One end of a worm gearbox's barrel has to be closed, and the closing part also takes the worm's thrust. The datum is the barrel's end face, outwards positive.

- Barrel: 140 mm outside, bore 80 mm, with six M8 threads, 22 deep, on a 103 mm circle.
- Taper roller bearing in the bore: its fixed outer ring, 80 mm across, ends at −10.25 and must be held there.
- The turning cage and the shaft's end reach about the same depth, within 70 mm diameter, and must run free.
- A packing sheet of stainless steel lies between barrel and cap, 0.5 mm thick as a rule. Liquid gasket seals the faces. The fitter picks 0.3 to 1.0 mm to set the bearing.
- Thrust on the outer ring: 41.7 kN outwards, each time the valve is shut hard.
- Grease inside, weather outside.
- Yearly number: 200.

41.7 kN pushes this cap off its barrel, so six M8 bolts see 7 kN each, about 190 MPa; class 10.9 suits. The push acts near the bore and the bolts sit 11.5 mm outside it. That bends the 10 mm flange to 41,700 × 11.5 / 251 × 6 / 10² = 115 MPa at the spigot. Ductile iron takes that with room to spare, where grey iron would be marginal.

The spigot is 79.94 mm across and 10.75 long, so with the 0.5 mm packing it just meets the outer ring. It touches only outside 70 mm, at 36 MPa. Inside that, a recess 5 mm deep clears cage and shaft, with a 2.5 mm fillet in its corner. The middle is still 15.75 mm thick.

The cap is sand cast, turned on both sides and painted. The flange matches the barrel's 140 mm and has six 9 mm holes.

CAD program (FreeCAD, mm):

```python
"""End cap. z runs outwards from the worm's middle; the barrel's end face, the brief's datum, is at z = 130."""

import math

import FreeCAD as App
import Part
from FreeCAD import Vector

CLEAR = {6: 6.6, 8: 9, 12: 13.5}
SHOULDER = 100
BEARING_OD = 80
BEARING_T = 19.75
CUP_CLEAR = 70
SPIGOT_END, SPIGOT = SHOULDER + BEARING_T, BEARING_OD - 0.06  # the spigot holds the bearing's outer ring
COLLAR_D = 140
BARREL_END = 130
CAP_T, CAP_CIRCLE = 10, 103
CAP_RECESS = 5
SHIM_T = 0.5
CAP_AT = BARREL_END + SHIM_T


def turned(*points):
    """A solid of revolution about z, from (diameter, z) corners."""
    corners = [Vector(d / 2, 0, z) for d, z in points]
    profile = Part.Face(Part.makePolygon(corners + corners[:1]))
    return profile.revolve(Vector(0, 0, 0), Vector(0, 0, 1), 360)


out, floor = CAP_AT + CAP_T, SPIGOT_END + CAP_RECESS
cap = turned((0, out), (COLLAR_D - 2, out), (COLLAR_D, out - 1), (COLLAR_D, CAP_AT), (SPIGOT, CAP_AT), (SPIGOT, SPIGOT_END), (CUP_CLEAR, SPIGOT_END), (CUP_CLEAR - 0.3, floor), (0, floor))

floor_edges = [
    e for e in cap.Edges
    if not e.Degenerated and isinstance(e.Curve, Part.Circle) and abs(e.Curve.Center.z - floor) < 1e-6
]
cap = cap.makeFillet(2.5, floor_edges)

holes = []
for i in range(6):
    a = math.radians(60 * i)
    at = Vector(CAP_CIRCLE / 2 * math.cos(a), CAP_CIRCLE / 2 * math.sin(a), CAP_AT - 1)
    holes.append(Part.makeCylinder(CLEAR[8] / 2, CAP_T + 2, at))
cap = cap.cut(holes)

result = cap
Part.show(result)
```
